- Three equal cores sit end to end on a servo motor's shaft. Each carries eight magnets and closes the magnetic path between them.
- Shaft seat: 30.05 h6, with 38 mm of length for each core. The core is pushed on from one end.
- Magnets: arcs of 30 mm inner radius, 40 degrees wide and 38 mm long, glued on at equal spacing.
- Each core passes on a third of the 14.4 N m peak torque, 4.8 N m, at up to 3,000 rpm and about 100 °C.
- Each core is turned 1.67 degrees against its neighbour, so the assembly fixture must be able to hold it at a known angle to the keyway near the shaft's rear end.
- Needed: 9,000 a year.

The magnets turn with the core, so its flux is nearly steady and it need not be built of sheets. At 9,000 a year a pressed and sintered ring gives the whole outline in one stroke; only the bore is machined, to H7.

The outside is 60 mm, to suit the magnets. Eight ribs, 2.4 mm wide and 1.5 mm high, stand in the 5 degree gaps (2.6 mm at that radius) and space the magnets while the glue sets.

Eight 5 mm holes on a 45 mm circle take the fixture's pins. They lie under the middles of the magnets, where least flux runs round the ring.

The press fit carries the torque. At the least interference, and counting only the ring inside the holes, the pressure is about 13 MPa: 13 × 3,580 mm² × 0.12 × 15 mm = 84 N m, against 4.8. A 1 mm chamfer at one end leads the core onto the shaft.

The model, in CadQuery:

```python
"""Rotor core."""

import cadquery as cq

LEAD_IN = 0.5
SHEET_T = 0.5
SHEETS = 228
CORE_L = SHEETS * SHEET_T
POLES = 8
SEGMENTS = 3
SEGMENT_L = CORE_L / SEGMENTS
YOKE_D = 60
YOKE_BORE = 30
YOKE_HOLE, YOKE_PCD, YOKE_RIB_W, YOKE_RIB_H = 5, 45, 2.4, 1.5  # the pressing fixture sets poles and skew by the holes, from the shaft's keyway

# ribs that space the magnets
rib = (
    cq.Workplane("XY")
    .rect(2 * YOKE_RIB_H, YOKE_RIB_W)
    .extrude(SEGMENT_L)
    .edges("|Z")
    .fillet(0.5)
    .val()
)
ribs = (
    cq.Workplane("XY")
    .polarArray(YOKE_D / 2, 180 / POLES, 360, POLES)
    .eachpoint(lambda loc: rib.moved(loc))
)

core = (
    cq.Workplane("XY")
    .circle(YOKE_D / 2)
    .circle(YOKE_BORE / 2)
    .polarArray(YOKE_PCD / 2, 0, 360, POLES)
    .circle(YOKE_HOLE / 2)
    .extrude(SEGMENT_L)
    .faces("<Z")
    .edges(cq.selectors.RadiusNthSelector(1))
    .chamfer(2 * LEAD_IN)
    .union(ribs)
)

result = core
```
